Rain drips onto a controller box that rides on our rail trolley. Please design its lid; we need 10 a year, and service staff take it off with a hexagon key.

Use the lid's underside, at the middle of the front edge, as datum. The box below is 181 mm long and 175 mm wide over its two side panels, whose top edges are 2 mm below the datum. A foam seal, 3 mm thick when free, lies under the lid; four 2 mm spacers in it set its squeeze. M4 threads wait below them, 22 and 159 mm back and 66 mm either side of centre.

Each side panel is also held by two M4 screws, 22 and 159 mm back and 15.5 mm below the datum, which may pass through the lid too. On the left panel a fan's opening begins 35 mm down.

Water must not get in at the joint between lid and side panels, so the lid laps over them. It is a channel of 1.5 mm 5052, laser cut and folded twice: a flat top 181 mm long, with a skirt down each long side.

The skirts' inner faces are 175 mm apart and lie on the panels. They reach 28.5 mm below the underside, so they cover the panels' top 26.5 mm yet end 6.5 mm above the fan's opening. The upper panel screws pass through them in 4.5 mm holes, with 13 mm of skirt below; the same screws hold panel and skirt.

Four more 4.5 mm holes in the top take the screws that draw the lid onto its spacers. Front and rear have no skirt. There the foam seals the joint, and the piece needs no corner welds. The inside bend radius is 1.5 mm, equal to the sheet.

The model, in build123d:

```python
"""Laser box lid. Its skirts lap over the panels."""

import math
from build123d import *

Y = Vector(0, 1, 0)
Z = Vector(0, 0, 1)
SIDES = (-1, 1)
BASE = (Align.CENTER, Align.CENTER, Align.MIN)
CUT = Mode.SUBTRACT
CLEAR = {3: 3.4, 4: 4.5, 5: 5.5, 6: 6.6, 8: 9, 10: 11}
BEND_R = {1.5: 1.5, 2: 2.5, 3: 4, 4: 5}  # inside radius for each sheet
BOX_T = 1.5
LASER_BOX = (181, 175, 148)
LASER_SCREW_IN, LASER_SCREW_Z, LASER_LID_Y, LASER_SKIRT = 22, (16, 131), 66, 30


def sin(degrees):
    return math.sin(math.radians(degrees))


def cos(degrees):
    return math.cos(math.radians(degrees))


def corners(length, width, centre=(0, 0)):
    return [(centre[0] + a * length / 2, centre[1] + b * width / 2) for a in SIDES for b in SIDES]


def slab(x0, x1, y0, y1, z0, z1, mode=Mode.ADD):
    with Locations(((x0 + x1) / 2, (y0 + y1) / 2, (z0 + z1) / 2)):
        Box(abs(x1 - x0), abs(y1 - y0), abs(z1 - z0), mode=mode)


def rods(points, way, d, length, mode=Mode.ADD):
    with Locations(*[Plane(Vector(point), z_dir=way) for point in points]):
        Cylinder(d / 2, length, align=BASE, mode=mode)


def holes(points, way, d, depth):
    rods(points, way, d, depth, CUT)


def through(points, way, d, depth=70):
    holes([Vector(point) - way * (depth / 2) for point in points], way, d, depth)


def flange(root, way, up, width, height, t, angle=90, wing=0, radius=None):
    """Folds a flange toward up. root: the middle of the edge where the flat ends, on its inside face;
    way: outward in the flat; height: over the outside; wing: widens it past the bend."""
    r = radius or BEND_R[t]
    plane = Plane(Vector(root), x_dir=way, z_dir=way.cross(up))

    def spot(reach, turn, on=0):
        return reach * sin(turn) + on * cos(turn), r - reach * cos(turn) + on * sin(turn)

    with BuildSketch(plane) as bend:
        with BuildLine():
            for reach in (r, r + t):
                ThreePointArc(spot(reach, 0), spot(reach, angle / 2), spot(reach, angle))
            for turn in (0, angle):
                Line(spot(r, turn), spot(r + t, turn))
        make_face()
    extrude(bend.sketch, width / 2, both=True)
    straight = height - r - t
    with BuildSketch(plane) as leg:
        Polygon(spot(r, angle), spot(r + t, angle), spot(r + t, angle, straight), spot(r, angle, straight), align=None)
    extrude(leg.sketch, width / 2 + wing, both=True)


LASER_SIDE_AT = [(x, z) for x in (LASER_SCREW_IN, LASER_BOX[0] - LASER_SCREW_IN) for z in LASER_SCREW_Z]
LASER_LID_AT = corners(LASER_BOX[0] - 2 * LASER_SCREW_IN, 2 * LASER_LID_Y, (LASER_BOX[0] / 2, 0))

length, width, height = LASER_BOX
half = width / 2 - BEND_R[BOX_T]
with BuildPart() as lid:
    slab(0, length, -half, half, 0, BOX_T)
    for s in SIDES:
        flange((length / 2, s * half, 0), Y * s, -Z, length, LASER_SKIRT, BOX_T)
    holes(LASER_LID_AT, Z, CLEAR[4], BOX_T)
    through([(x, 0, z - height + BOX_T) for x, z in LASER_SIDE_AT], Y, CLEAR[4], 2 * width)

result = lid.part
```
